A wafer robot's drives stand in a round frame between a foot plate and a top flange. This cover closes the frame, keeps particles in, and has to come off for service with both of them in place.

Heights are from the foot's top face; angles run anticlockwise from the cable side.

- Frame: two discs, 264.5 mm across. The flange's underside is at 562 mm.
- M3 threads: 18 round each disc, every 20° from 10°, at 7 and 555 mm. Two more at 0°, at 136 and 449 mm.
- A spine at 42° has a row of M3 threads for a separate strip that can cover a joint.
- Connectors need an 84 × 136 mm window, centred at 275.5° and 104 mm.
- The table's opening is 292.1 mm.
- It carries no load but knocks.
- 300 a year.

A closed tube could only come off lengthwise. I leave this one open along a 4 mm seam at 42°, so it springs apart and comes off sideways. The strip's screws pass through the gap, and the strip then covers it.

The cover is 5052 sheet, 1.2 mm thick: stiff enough once rolled, and soft enough to spring open. Every hole and the window are laser-cut in the flat, before rolling. The window's corners have an 8 mm radius.

Rolled, it is 264.6 mm inside, which just fits the discs, and 267 mm outside, well within the table's opening. At 561 mm high it leaves 0.5 mm at each end, so it never carries the frame's load.

Thirty-eight screws must find their threads after rolling. The holes are 4 mm for M3 screws, which gives 0.5 mm of shift in every direction, and the heads still cover them. A powder coat finishes it.

The model, in CadQuery:

```python
"""Drum cover. The solid's z = 0 is its lower edge, 0.5 mm above the foot's top face, and +X is the cable side.

COVER_Z, FLANGE_Z, RIM_ROWS, TIE_ROWS and WINDOW_Z count from the foot's underside, 12 mm below its top face.
"""

import math
import cadquery as cq

FOOT_T = 12
DRUM_D, COVER_T = 267, 1.2
FLANGE_Z = 574
COVER_Z, COVER_H = FOOT_T + 0.5, FLANGE_Z - FOOT_T - 1
RIM_ANGLES, RIM_ROWS, COVER_HOLE = range(10, 360, 20), (19, 567), 4
SEAM_ANGLE = 42
SEAM_GAP = 4
TIE_ROWS = (148, 461)  # two screws tie the cover to the cable channel
WINDOW_ANGLE, WINDOW_W, WINDOW_H, WINDOW_Z, WINDOW_R = 5.5, 84, 136, 116, 8


def turn(body, angle):
    return body.rotate((0, 0, 0), (0, 0, 1), angle)


def radial(rows):
    """Drills through the wall on the +X side, one for each row."""
    return (
        cq.Workplane("YZ", origin=(DRUM_D / 2, 0, 0))
        .pushPoints([(0, z - COVER_Z) for z in rows])
        .circle(COVER_HOLE / 2)
        .extrude(-3)
    )


inside, gap = DRUM_D - 2 * COVER_T, math.degrees(2 * SEAM_GAP / DRUM_D)
cover = (
    cq.Workplane("XZ")
    .moveTo(inside / 2, 0)
    .rect(COVER_T, COVER_H, centered=False)
    .revolve(360 - gap, (0, 0, 0), (0, 1, 0))
)
cover = turn(cover, SEAM_ANGLE + gap / 2)

window = (
    cq.Workplane("XZ")
    .center(0, WINDOW_Z - COVER_Z)
    .rect(WINDOW_W, WINDOW_H)
    .extrude(DRUM_D)
    .edges("|Y")
    .fillet(WINDOW_R)
)
cover = cover.cut(turn(window, WINDOW_ANGLE))

rim_holes = radial(RIM_ROWS)
for angle in RIM_ANGLES:
    cover = cover.cut(turn(rim_holes, angle))
cover = cover.cut(radial(TIE_ROWS))

result = cover
```
